The turning frame of a two-station welding positioner has a box beam as its middle, and this is the plate that closes the box on top. Two upright webs run along it, their outer faces 369 mm apart, and at 797 mm to each side of the turning axis it meets the flat back of a cross arm 1,000 mm long. Each end of the beam carries about 750 kg at 870 mm from the axis, and the box is 178 mm deep overall. Fitters must reach through the plate to eight M12 screws on a 160 mm circle about the axis, and must lay cables by hand along the whole beam. Thirty are needed a year.

The plate is the beam's upper flange, so its section beside the largest opening settles the thickness. The moment is 750 kg x 9.81 x 0.87 m = 6.4 kN m, or 38 kN at a lever of 168 mm.

The middle hole is 210 mm, which leaves 16 mm outside the screw heads for a socket. With a width of 380 mm, 170 mm of 9.5 mm plate remains: 38,000 / 1,620 mm² = 23 MPa. That is low enough for plain S235.

Four more holes of 165 mm, at 300 and 600 mm from the axis, let a hand pass the cables on from one to the next.

The 380 mm width stands 5 mm proud of each web, as a ledge for the fillet weld. At both ends the plate flares to 550 mm over the last 85 mm and so spreads the joint along the cross arm. It is laser-cut in one piece, and its edges are broken by 0.4 mm because hands reach through it.

The part in OpenSCAD (millimetres):

```openscad
// Beam top.

$fn = 180;

T10 = 9.53;
EDGE_BREAK = 0.4;  // on the cut edges that hands meet, where a piece is too large to tumble
eps = 0.01;

BOX = 177.8;
SIDE_X = 975;
BEAM_L = 2 * (SIDE_X - BOX);
BEAM_W = 380;
BEAM_FLARE = 85;
HAND_HOLE = 165;
HAND_HOLES_AT = [-600, -300, 300, 600];
MIDDLE_HOLE = 210;

// A convex outline as a plate with its edges broken on both faces.
module broken_plate() {
    hull() {
        linear_extrude(T10) offset(delta = -EDGE_BREAK) children();
        translate([0, 0, EDGE_BREAK]) linear_extrude(T10 - 2 * EDGE_BREAK) children();
    }
}

// A through hole with both its edges broken.
module bore(d) {
    r = d / 2;
    flare = r + EDGE_BREAK + eps;
    rotate_extrude()
        polygon([
            [0, -eps], [flare, -eps], [r, EDGE_BREAK],
            [r, T10 - EDGE_BREAK], [flare, T10 + eps], [0, T10 + eps]
        ]);
}

// The flared end; its slopes run on to a point inside the beam.
module beam_end() {
    x = BEAM_L / 2;
    y = BEAM_W / 2 + BEAM_FLARE;
    tip = x - 10 - y * (BEAM_FLARE - 10) / BEAM_FLARE;
    polygon([[x, -y], [x, y], [x - 10, y], [tip, 0], [x - 10, -y]]);
}

module beam_plate() {
    // the straight part ends within the flares
    broken_plate() square([BEAM_L - BEAM_FLARE, BEAM_W], center = true);
    for (side = [0, 1])
        mirror([side, 0, 0]) broken_plate() beam_end();
}

difference() {
    beam_plate();
    for (x = HAND_HOLES_AT)
        translate([x, 0, 0]) bore(HAND_HOLE);
    bore(MIDDLE_HOLE);
}
```
